A drone's landing leg, a 25 x 1 mm tube, has to be held under the frame's flat keel, at the front left. Left and right are as seen from the front. The datum is on the keel's underside, in the middle of four M3 bolts that come down through it, 64 mm apart along an arm and 33 mm across it. The arm points 38 degrees forward of straight left. These bolts also clamp the arm, so they must stay tight. The leg's axis starts 3 mm below the datum, and for every 100 mm down it runs 71.3 mm left and 19.8 mm forward. The tube begins 14 mm along that axis and has a 3.4 mm cross hole 24 mm from its end, in the plane across the craft. Landing on one skid pushes about 115 N up the tube; a truss takes the bending. The same piece, turned half round, serves the rear right: 60 a year.

The socket leans two ways from a flat flange. That is awkward to mill and simple to print, so it is sintered PA12.

- **Flange:** 10 mm thick, on three of the four bolts. The leg passes right below the fourth, where no tool could reach a nut from underneath, so the flange leaves that bolt its own nut on the keel.
- **Bolt holes:** 6.3 mm, to take 6 mm metal sleeves. The sleeves carry the clamping force, because nylon would creep and let the arm's bolts go slack. An M3 nut, about 6 mm over its corners, could slip through such a hole, so a 9 x 0.8 mm washer between each sleeve and its nut holds the flange up.
- **Socket:** 25.3 mm bore, 38 mm deep, in a 32 mm barrel with a flared mouth. The tube's end bears on the bottom: 115 N over 75 mm² is 1.5 MPa.
- **Cross bolt:** a 3.4 mm hole runs through bosses 35 mm over their faces, which give head and nut flat seats. It keeps the tube from pulling out or turning.

CAD program (CadQuery, mm):

```python
"""Left leg root."""

import math
import cadquery as cq

CLEAR = {2: 2.2, 2.5: 2.9, 3: 3.4, 4: 4.5, 5: 5.5, 6: 6.6}  # clearance holes
SOCKET_PLAY = 0.3  # tubes in printed sockets
PLATE = 3
ARM_Z = 362
CLAMP_LOW = 15
KEEL_Z = ARM_Z - CLAMP_LOW - PLATE
TUBE_D = 25
CORNER_ANGLE = 38
CORNER_ROOT_Y = 82
CORNER_CLAMPS = (52, 116)
CLAMP_BOLT = 16.5
LEG_SPLAY = 35.5
SKID_Y = 197
FOOT_HALF = 16
FOOT_R = 3
SPLAY_SIN, SPLAY_COS = math.sin(math.radians(LEG_SPLAY)), math.cos(math.radians(LEG_SPLAY))
ROOT_AT, ROOT_Z = sum(CORNER_CLAMPS) / 2, KEEL_Z - 3
ROOT_X = ROOT_AT * math.cos(math.radians(CORNER_ANGLE))
ROOT_Y = CORNER_ROOT_Y + ROOT_AT * math.sin(math.radians(CORNER_ANGLE))
SKID_Z = (FOOT_HALF - FOOT_R) * (SPLAY_SIN + SPLAY_COS) + FOOT_R
SKID_X = ROOT_X + (ROOT_Z - SKID_Z) * SPLAY_SIN / SPLAY_COS
LEG_START = 14
LEG_BOLT = 24
ROOT_T = 10
ROOT_D = 32
ROOT_L = 52
BOLT_PAD = 17.5
SLEEVE_D = 6


def belt(workplane, circles):
    """The outline of a band drawn round circles (x, y, r), given anticlockwise."""
    pairs = list(zip(circles, circles[1:] + circles[:1]))
    normals = [math.atan2(b[1] - a[1], b[0] - a[0]) - math.acos((a[2] - b[2]) / math.dist(a[:2], b[:2])) for a, b in pairs]
    on = lambda c, t: (c[0] + c[2] * math.cos(t), c[1] + c[2] * math.sin(t))
    outline = workplane.moveTo(*on(circles[0], normals[0]))
    for (a, b), t, after in zip(pairs, normals, normals[1:] + normals[:1]):
        outline = outline.lineTo(*on(b, t)).threePointArc(on(b, t + (after - t) % math.tau / 2), on(b, after))
    return outline.close()


def make_right_leg_root():
    """Hangs under the keel on three bolts of an arm's clamps, in metal sleeves; the fourth nut lies beside it"""
    leg = cq.Plane(
        origin=(0, 0, ROOT_Z - KEEL_Z),
        xDir=(SPLAY_COS, 0, SPLAY_SIN),
        normal=(SKID_X - ROOT_X, ROOT_Y - SKID_Y, SKID_Z - ROOT_Z),
    )
    cross = cq.Plane(origin=leg.toWorldCoords((0, 0, LEG_START + LEG_BOLT)), xDir=leg.yDir, normal=leg.xDir)
    corner = cq.Workplane("XY").transformed(rotate=(0, 0, -CORNER_ANGLE))
    inner, outer = (station - ROOT_AT for station in CORNER_CLAMPS)
    bolts = [(inner, CLAMP_BOLT), (inner, -CLAMP_BOLT), (outer, -CLAMP_BOLT)]

    root = (
        cq.Workplane(leg)
        .workplane(offset=-12)
        .circle(ROOT_D / 2)
        .extrude(ROOT_L + 12)
        .union(cq.Workplane(cross).circle(5).extrude(BOLT_PAD, both=True))
        .cut(cq.Workplane("XY").box(200, 200, 100, centered=(True, True, False)))
    )
    plate = belt(corner, [*[(x, y, 7) for x, y in bolts], (6, 3, 20)]).extrude(-ROOT_T)
    root = (
        root.union(plate)
        .copyWorkplane(cq.Workplane(leg).workplane(offset=ROOT_L))
        .pushPoints([(0, 0)])
        .cskHole(TUBE_D + SOCKET_PLAY, TUBE_D + 2, 90, depth=ROOT_L - LEG_START)
    )
    root = root.cut(cq.Workplane(cross).circle(CLEAR[3] / 2).extrude(BOLT_PAD, both=True))
    sleeves = corner.pushPoints(bolts).circle((SLEEVE_D + SOCKET_PLAY) / 2).extrude(-ROOT_T, combine=False)
    return root.cut(sleeves)


result = make_right_leg_root().mirror("YZ")
```
